- A pair of these carries a 1.25 kg touch screen in front of a mast on a driverless truck.
- Datum: the mast's vertical axis; heights above the floor.
- Mast: a steel sleeve, Ø63.5, from 1,246 to 1,478.
- Screen: it hangs on a steel plate, 95 x 95 x 3. The middle of the plate's back lies 98 mm in front of the axis at a height of 1,309, and the plate leans back 12.5°, its top nearer the mast.
- Four M4 screws enter the plate from behind on a 75 mm square, and must stay within reach of a key.
- Load: a hand pressing or pulling with 150 N in any direction.
- 800 a year.

Two upright plates, one at each side of the middle, are stiff against pressing and leave the back of the screen open. I cut them from 3 mm S235 and weld them to sleeve and plate; they need no bend.

They stand 20 mm to each side of the axis. At their inner faces, 18.5 mm out, the sleeve's surface lies 26 mm in front of the axis, and the stay's straight rear edge meets it. At the outer faces that edge stands 2.4 mm off the sleeve, and the weld fills the gap. The screws are 17.5 mm further out, so a key reaches them.

The front edge leans 12.5° to suit the plate. That makes the stay about 64 mm long at the top and 81 mm at the bottom. It is 80 mm high, most of the plate's 95.

A sideways pull is the hard case, as it bends the plates over their thin side. Each takes 75 N over half of 81 mm, or 3 N m: 3,000 / 120 = 25 MPa.

CAD program (build123d, mm):

```python
"""Screen stay.

x = 0 lies 42 mm behind the mast's axis, and -x points forward; z is the height above the floor. y = 0 is the stay's own middle plane.
"""

import math
from functools import cache
from build123d import *

X = (1, 0, 0)
Z = (0, 0, 1)
NX = (-1, 0, 0)
POLE_X = -42
SLEEVE_D = 63.5
BRACKET_T = 3
SCREEN_AT = (-143, 1310)
SCREEN_TILT = 12.5
STAY_Y, STAY_Z = 20, (1268, 1348)


def at(x=0, y=0, z=0, up=Z, turn=0):
    """A place whose z axis points along up; on an upright face its y axis points to the sky."""
    across = X if abs(up[2]) == 1 else Vector(Z).cross(Vector(up))
    return Location(Plane((x, y, z), across, up)) * Rot(0, 0, turn)


def outline(*points, mode=Mode.ADD):
    """Sketches an outline through (x, y) or (x, y, radius) corners."""
    with BuildSketch(mode=Mode.PRIVATE) as face:
        Polygon(*(p[:2] for p in points), align=None)
        for x, y, r in (p for p in points if len(p) == 3):
            fillet(face.vertices().sort_by_distance((x, y, 0))[0], r)
    add(face.sketch, mode=mode)


SCREEN = at(SCREEN_AT[0], 0, SCREEN_AT[1], NX) * Rot(-SCREEN_TILT, 0, 0)  # z faces the reader


@cache
def make_screen_stay():
    sleeve = POLE_X - math.sqrt((SLEEVE_D / 2) ** 2 - (STAY_Y - BRACKET_T / 2) ** 2)
    ends = [(SCREEN * Pos(0, v, -BRACKET_T)).position for v in (40, -40)]
    with BuildPart() as part:
        with BuildSketch(Plane.XZ):
            outline((sleeve, STAY_Z[0]), (sleeve, STAY_Z[1]), *((p.X, p.Z) for p in ends))
        extrude(amount=BRACKET_T / 2, both=True)
    return part.part


result = make_screen_stay()
```
